Pickle tongs need a body that joins two claws and opens them again after each pinch. Datum: the lower end of each arm.

- A claw fits over each end by 7.5 mm, bored to suit. Its tips stand 28.8 mm below the end and 5.5 mm inward of the arm's axis.
- A finger pad sits on the outside of each arm, centred 68 mm above the end.
- At rest the claw tips are at least 25 mm apart. They meet at a pinch under 15 N, and 20 N leaves no lasting set.
- The tongs hang by their top in a hook, through a 4.2 mm gap, with a 4 mm rod between the arms. From hook to claw tips they may measure 154 mm.
- Vinegar and salt; silver-coloured.
- 1,500 a year.

One wire bent to a U is both arms and spring, with no pivot to trap brine. I use spring-temper phosphor bronze, bent cold. Claws and pads are soft soldered, because brazing would soften it. Silver over nickel keeps the vinegar off.

The bow has a 19.5 mm radius, so the tips rest 2 × (19.5 − 5.5) = 28 mm apart. Arms of 103 mm make 150 mm from hook to tips.

Diameter is the real decision. At 2.6 mm each claw moves 1.14 mm per newton, so the claws meet at 12.3 N with 12.3 × 54.5 / 1.73 = 388 MPa in the bow. Stiffness goes with the fourth power: 3 mm wire would need about 22 N. A 2.2 mm wire closes easily but reaches about 640 MPa at 20 N, past the 550 MPa (0.5% strain) that I allow. The 2.6 mm wire gets there near 24 N, an estimate to be tested.

The ends have 0.3 mm chamfers to enter the claws.

The model, in CadQuery:

```python
"""Tong spring. The origin is the centre of the bow; the arms' lower ends, the brief's datum, are at z = -ARM_L."""

import cadquery as cq

WIRE_D = 2.6
WIRE_CHAMFER = 0.3
BOW_R = 19.5
ARM_L = 103.0

path = (
    cq.Workplane("YZ")
    .moveTo(-BOW_R, -ARM_L)
    .lineTo(-BOW_R, 0)
    .threePointArc((0, BOW_R), (BOW_R, 0))
    .lineTo(BOW_R, -ARM_L)
)

spring = (
    cq.Workplane("XY", origin=(0, -BOW_R, -ARM_L))
    .circle(WIRE_D / 2)
    .sweep(path)
    .faces("<Z")
    .edges()
    .chamfer(WIRE_CHAMFER)
)

result = spring
```
